Design the frame that carries a walker's crankshaft above its gear motor. Millimetres from the middle of the gearbox's upper face, where its shaft comes out; x aft, y right, z up.

- Gearbox: 10 (x) × 12 (y), boss 3.9 × 0.6, M1.6 threads at y ±4.5, shaft 3 thick.
- Crankshaft: along y at z 15, 4.6 thick on the right, 3.6 on the left; enters from the right. Up to 23 N fore and aft on a bearing.
- Bevel gears, 14 across: the upright one's hub stands at z 4.5, the other's, 7 thick, ends at y −9.8. The latter goes in before the shaft and must wait in line.
- Legs: inner faces at y ±12.45. Each slides on a fixed 2.8 peg at x 0, z 2, loaded with 24 N.
- Cover: drops on from above. Slots x −3.9 to 3.7, |y| 9.6 to 12.1, up to z 19.2, with V grooves in front at y ±10.85. Thread-forming screws 1.2 × 4 from aft at y ±10.5, z 4.8, through tabs 1.5 thick.

50 yearly, indoors.

The bearings need two posts on a deck. The yoke is printed in PLA on its back, so that the layers run up the posts and bending does not pull them apart. The bores are drilled afterwards.

Each post is 7.4 × 2.2 mm. With 23 N at the shaft, 10.6 mm above the deck, it sees 23 × 10.6 / (2.2 × 7.4² / 6) = 12 MPa. Bores of 4.9 and 3.9 mm give 0.15 mm radial play, with lead-ins on the right, where the shaft enters.

The deck is 4.4 mm thick. A trough sinks the M1.6 heads under the gear and leaves 2.6 mm below them. Ears reach 0.6 mm down beside the gearbox and keep it square.

The pegs are glued 4.8 mm deep into the deck's ends. A small rest on the left post holds the loose gear in line until the shaft is through. V ridges on the posts' front faces locate the cover sideways.

CAD program (build123d, mm):

```python
"""Yoke. Origin: the middle of the face that sits on the gearbox."""

import math
from build123d import *

RUN = 0.15  # play a side in the bearings, eyes and slots of the linkage
SLIDE = 0.2  # play a side of a leg in its guide
PUSH = 0.1  # play a side of what is pushed together; printed bores close up by most of it
ROOM = 0.2  # between pieces that only stand side by side
LEAD = 0.3  # lead-in chamfers
GLUE = 0.1  # play of a glued seat
DRILL_POINT = 118
TAPPER_HEAD_H = 0.8
TAPPER_L = 4
PILOT_D = 0.95
TIP_ROOM = 0.6
PEG_DROP = 13  # crankshaft to pegs
MOTOR_DROP = 15  # crankshaft to the gearbox's face
MOTOR_W = 12
BOSS_D = 3.9
SCREW_APART = 9
SCREW_HEAD_D = 3
HIP_L = 14
POST_W, POST_IN, POST_OUT, POST_OVER, POST_R = 7.4, 9.9, 12.1, 4.2, 1.5
DECK_T, DECK_FRONT, DECK_RISE = 4.4, 4.5, 3
DECK_FILLET, SCREW_GRIP, SCREW_HOLE_D = 2.5, 2.6, 1.8
EAR_FRONT, EAR_DROP = 2.6, 0.6
RIDGE_H = 0.6  # V that locates the cover sideways
REST_L, REST_H, REST_DROP, REST_GAP = 1.6, 3, 2.7, 0.3  # rest that holds the wheel in line until the shaft is in
PEG_D = 2.8
PEG_SEAT = 4.8
GEAR_BAY_W = 19.2
TAB_T, TAB_W, TAB_SCREW_H = 1.5, 3.2, 4.8  # tabs behind the posts, and their screws above the gearbox
TEETH, MODULE = 10, 1.25
HUB_D = 7
SHAFT_D = 4.6
JOURNAL_D = 3.6
KEY_L = 2.4
CAP_T = 1.4
LEG_Y = 13.65
LEG_T = 2.4
CELL_T = 3.2
CELL_X = 11.2
LEG_OUT = LEG_Y + LEG_T / 2
PEG_H = MOTOR_DROP - PEG_DROP
WALL_Y = (GEAR_BAY_W / 2 + POST_OUT) / 2
ECCENTRIC_IN, ECCENTRIC_OUT = POST_OUT + RUN, LEG_OUT + SLIDE
ECCENTRIC_T = ECCENTRIC_OUT - ECCENTRIC_IN
PITCH_R = MODULE * TEETH / 2
TAB_SCREW_Y = POST_OUT - TAB_W / 2
CAM_WEB = ECCENTRIC_T + CAP_T - KEY_L - TAPPER_HEAD_H
CELL_FRONT, CELL_BACK = (CELL_X + side * (CELL_T / 2 + ROOM) for side in (-1, 1))
BAR_SEAT = CELL_FRONT - TAPPER_HEAD_H - PUSH
ANKLE_HOLE_L, YOKE_PILOT_L, HIP_PILOT_L, SHAFT_PILOT_L = (TAPPER_L + TIP_ROOM - grip for grip in (0, TAB_T, BAR_SEAT - HIP_L / 2, CAM_WEB))
PEG_HOLE_D = PEG_D + GLUE
UNDER = (Align.CENTER, Align.CENTER, Align.MAX)
SIDES = (-1, 1)


def across(y):
    """The plane at y that faces -y, with x and z as its axes."""
    return Plane.XZ.offset(-y)


def behind(x, y, z):
    """The plane through this point that faces aft."""
    return Plane((x, y, z), x_dir=(0, 1, 0), z_dir=(1, 0, 0))


def post_outline(width, height):
    """A bearing post seen along the shaft, from its foot up."""
    with BuildSketch() as outline:
        Rectangle(width, height, align=(Align.CENTER, Align.MIN))
        fillet(outline.vertices().group_by(Axis.Y)[-1], POST_R)
    return outline.sketch


def drilled(diameter, depth):
    """What a twist drill takes out, down from z = 0."""
    point = diameter / 2 / math.tan(math.radians(DRILL_POINT / 2))
    with BuildPart() as hole:
        with BuildSketch(Plane.XZ):
            Polygon((0, 0), (0, -depth - point), (diameter / 2, -depth), (diameter / 2, 0), align=None)
        revolve(axis=Axis.Z)
    return hole.part


top, inner = MOTOR_DROP + POST_OVER, MOTOR_W / 2 + PUSH
with BuildPart() as yoke:
    with BuildSketch(across(0)):
        add(post_outline(POST_W, top))
    extrude(amount=POST_OUT, both=True)
    with BuildSketch(Plane.YZ) as bay:  # room for the gears
        with Locations((0, DECK_T)):
            Rectangle(2 * POST_IN, top, align=(Align.CENTER, Align.MIN))
        fillet(bay.vertices().group_by(Axis.Y)[0], DECK_FILLET)
    extrude(amount=POST_W, both=True, mode=Mode.SUBTRACT)
    with BuildSketch(Plane.YZ.offset(-DECK_FRONT)):  # the deck's front
        Rectangle(2 * POST_OUT, DECK_T, align=(Align.CENTER, Align.MIN))
    extrude(amount=DECK_FRONT - POST_W / 2)
    with BuildSketch(Plane.YZ.offset(-DECK_FRONT)):  # its underside rises beside the gearbox
        Polygon((inner, 0), (POST_OUT, 0), (POST_OUT, DECK_RISE), align=None)
        mirror(about=Plane.YZ)
    extrude(amount=DECK_FRONT - EAR_FRONT, mode=Mode.SUBTRACT)
    with BuildSketch(Plane.YZ.offset(-EAR_FRONT)):  # ears that clock the gearbox and carry the pegs
        Polygon((inner, 0), (inner, LEAD - EAR_DROP), (inner + LEAD, -EAR_DROP), (POST_OUT, -EAR_DROP), (POST_OUT, 0), align=None)
        mirror(about=Plane.YZ)
    extrude(amount=EAR_FRONT + POST_W / 2)
    with BuildSketch(Plane.XY.offset(DECK_T)):
        with Locations((-POST_W / 2, -WALL_Y), (-POST_W / 2, WALL_Y)):
            Polygon((0, -RIDGE_H), (0, RIDGE_H), (-RIDGE_H, 0), align=None)
    extrude(amount=MOTOR_DROP - DECK_T)
    with Locations((0, 0, DECK_T)):  # N20 face: boss, two M1.6 and a trough for their heads
        Hole(BOSS_D / 2 + ROOM)
        with GridLocations(0, SCREW_APART, 1, 2):
            Hole(SCREW_HOLE_D / 2)
    with BuildSketch(Plane.XY.offset(SCREW_GRIP)):
        SlotCenterToCenter(SCREW_APART, SCREW_HEAD_D + 2 * ROOM, rotation=90)
    extrude(amount=DECK_T - SCREW_GRIP, mode=Mode.SUBTRACT)
    with Locations((0, REST_L / 2 - POST_IN, MOTOR_DROP - REST_DROP)):  # the wheel's rest
        Box(POST_W, REST_L, REST_H, align=UNDER)
    hub_r, cone_y = HUB_D / 2 + REST_GAP, HUB_D / 2 - 2 * PITCH_R
    with BuildSketch(Plane.XY.offset(MOTOR_DROP)):
        Polygon((0, -POST_IN), (hub_r, -POST_IN), (hub_r, cone_y), (hub_r + REST_L, cone_y + REST_L), (0, cone_y + REST_L), align=None)
    revolve(axis=Axis((0, 0, MOTOR_DROP), (0, 1, 0)), mode=Mode.SUBTRACT)
    for face, journal in ((POST_OUT, SHAFT_D), (-POST_IN, JOURNAL_D)):  # bearings; the shaft enters both from the right
        with Locations(Plane((0, face, MOTOR_DROP), z_dir=(0, 1, 0))):
            CounterSinkHole(journal / 2 + RUN, journal / 2 + RUN + LEAD, POST_OUT - POST_IN + ROOM, 90)
    for side in SIDES:
        with Locations(Plane((0, side * POST_OUT, PEG_H), z_dir=(0, side, 0))):
            add(drilled(PEG_HOLE_D, PEG_SEAT), mode=Mode.SUBTRACT)
        with Locations(behind(POST_W / 2, side * TAB_SCREW_Y, TAB_SCREW_H)):
            add(drilled(PILOT_D, YOKE_PILOT_L), mode=Mode.SUBTRACT)

result = yoke.part
```
